Design the body of a cart's control drawer: front, floor and back. Separate ends and a gasketed lid close it. 40 a year, in a dusty hall.

Origin: middle of the underside; x across, y back, z up.
- The slides leave 400 mm for its width.
- It draws out 300 from 26 behind the deck's edge, and the lid must then clear the deck.
- Devices stand up to z = 132. Lid and all must stay below z = 160.
- Pressed standoffs, 7.1 holes: x -165 and 88 at y -46 and 90; x -170 and -70 at y -80.
- Front: two 22.3 button holes, x ±50, z 71.
- Back, z 42.5: 20.3 holes at x -150 and 156; 12.3 at -20, 10, 40, 70 and 100; 6.7 at -50.
- Lid: M4 clinch nuts, 5.4 holes, x ±60 and ±180, along front and back.

Front, floor and back are one folded sheet of 1.5 mm DC01, so the long lower edges have no seam to let dust in. At 40 a year, laser and press brake need no tooling of their own.

The box is 400 wide, as the slides ask, and 240 deep. Drawn out 300, its back stands 34 mm ahead of the deck's edge, so the lid lifts straight off. The limit would be 274. At 143 high it clears the tallest device by about 10 mm below the lips and leaves room for gasket and lid under 160.

Both top edges turn inward as 18 mm lips. They stiffen the walls, give the gasket a flat seat and hold the lid's nuts, eight in all, 10 mm in from the edge.

All holes are cut in the flat blank. The lips are bent first, then front and back with a gooseneck punch that reaches round them.

The model, in FreeCAD:

```python
"""Control box. Front, floor and back in one fold, with lips for the lid."""

import FreeCAD as App
import Part
from FreeCAD import Vector

GROMMET_XS = (0, 100)
BOX_W, BOX_H, BOX_D, BOX_T, BOX_R, BOX_LIP = 400, 143, 240, 1.5, 1.5, 18
BUTTON_X, BUTTON_Z, BUTTON_HOLE = 50, 71, 22.3  # IEC 60947-5-1 panel hole
LID_INSET, LID_PITCH = 10, 120  # the lid's screws are painted with it
PANEL_T = 2
PANEL_Y = 22
STANDOFF = 8
PANEL_SCREWS = [(x, y) for x in (-165, 88) for y in (-68, 68)]
DIN_L = 276
DIN_X = -39
DIN_H = 7.5
DEVICE_GAP = 0.5
TERMINAL_Z = 25
DEVICES = {  # width and height, from the left
    "Circuit breaker": (54, 70), "Main contactor": (45, 80), "Power supply": (32, 95), "Stop relay": (23, 100),
    "Radio receiver": (36, 90), "Brake relay": (16, 72), "Brake suppressor": (10, 60), "Terminal strip": (56, 42)}
DEVICE_XS = {}
left = DIN_X - DIN_L / 2
for name, (width, _) in DEVICES.items():
    DEVICE_XS[name] = left + width / 2
    left += width + DEVICE_GAP
INVERTER = (72, 120, 122)
INVERTER_X = 138
RESISTOR_PITCH = 100
RESISTOR_X, RESISTOR_Y = -120, -80  # on two standoffs in the box's floor
RESISTOR_SCREWS = [(RESISTOR_X + s * RESISTOR_PITCH / 2, RESISTOR_Y) for s in (-1, 1)]
SOCKET_Z, SOCKET_PITCH = STANDOFF + PANEL_T + DIN_H + TERMINAL_Z, 30  # all leads plug into the box's back
POWER_XS = (DEVICE_XS["Circuit breaker"], INVERTER_X + INVERTER[0] / 4)  # supply, motor
CODINGS = {"Sounder": "L-coded", "Rear limit": "B-coded", "Front limit": "A-coded, 4 poles", "Brake": "T-coded", "Rear stop": "A-coded, 8 poles"}  # no plug fits another's socket
SIGNAL_XS = {name: GROMMET_XS[1] - k * SOCKET_PITCH for k, name in enumerate(CODINGS)}
AERIAL_X = -50
CLINCH = {4: (5.4, 7.9, 2)}  # hole, body, height
STANDOFF_D = 7.1


def rounded_box(inset, radius):
    """The box's outline, moved inwards by inset, with its long edges rounded."""
    block = Part.makeBox(BOX_W, BOX_D - 2 * inset, BOX_H - 2 * inset, Vector(-BOX_W / 2, inset - BOX_D / 2, inset))
    return block.makeFillet(radius, [e for e in block.Edges if e.BoundBox.XLength > BOX_W / 2])


FLOOR_HOLES = [(x, y + PANEL_Y, STANDOFF_D) for x, y in PANEL_SCREWS] + [(x, y, STANDOFF_D) for x, y in RESISTOR_SCREWS]
FRONT_HOLES = [(s * BUTTON_X, BUTTON_Z, BUTTON_HOLE) for s in (-1, 1)]
BACK_HOLES = [(x, SOCKET_Z, 20.3) for x in POWER_XS] + [(x, SOCKET_Z, 12.3) for x in SIGNAL_XS.values()] + [(AERIAL_X, SOCKET_Z, 6.7)]
LONG_LID_SCREWS = [((k - 1.5) * LID_PITCH, s * (BOX_D / 2 - LID_INSET)) for s in (-1, 1) for k in range(4)]

box = rounded_box(0, BOX_R + BOX_T).cut(rounded_box(BOX_T, BOX_R))

# The opening between the lips
opening_w = BOX_D - 2 * BOX_LIP
box = box.cut(Part.makeBox(BOX_W + 2, opening_w, BOX_H, Vector(-BOX_W / 2 - 1, -opening_w / 2, BOX_H / 2)))

drills = []
for x, y, diameter in FLOOR_HOLES:
    drills.append(Part.makeCylinder(diameter / 2, 3 * BOX_T, Vector(x, y, -BOX_T)))
for way, holes in ((-1, FRONT_HOLES), (1, BACK_HOLES)):
    for x, z, diameter in holes:
        drills.append(Part.makeCylinder(diameter / 2, 3 * BOX_T, Vector(x, way * (BOX_D / 2 + BOX_T), z), Vector(0, -way, 0)))
for x, y in LONG_LID_SCREWS:
    drills.append(Part.makeCylinder(CLINCH[4][0] / 2, 3 * BOX_T, Vector(x, y, BOX_H - 2 * BOX_T)))

result = box.cut(drills).removeSplitter()
Part.show(result)
```
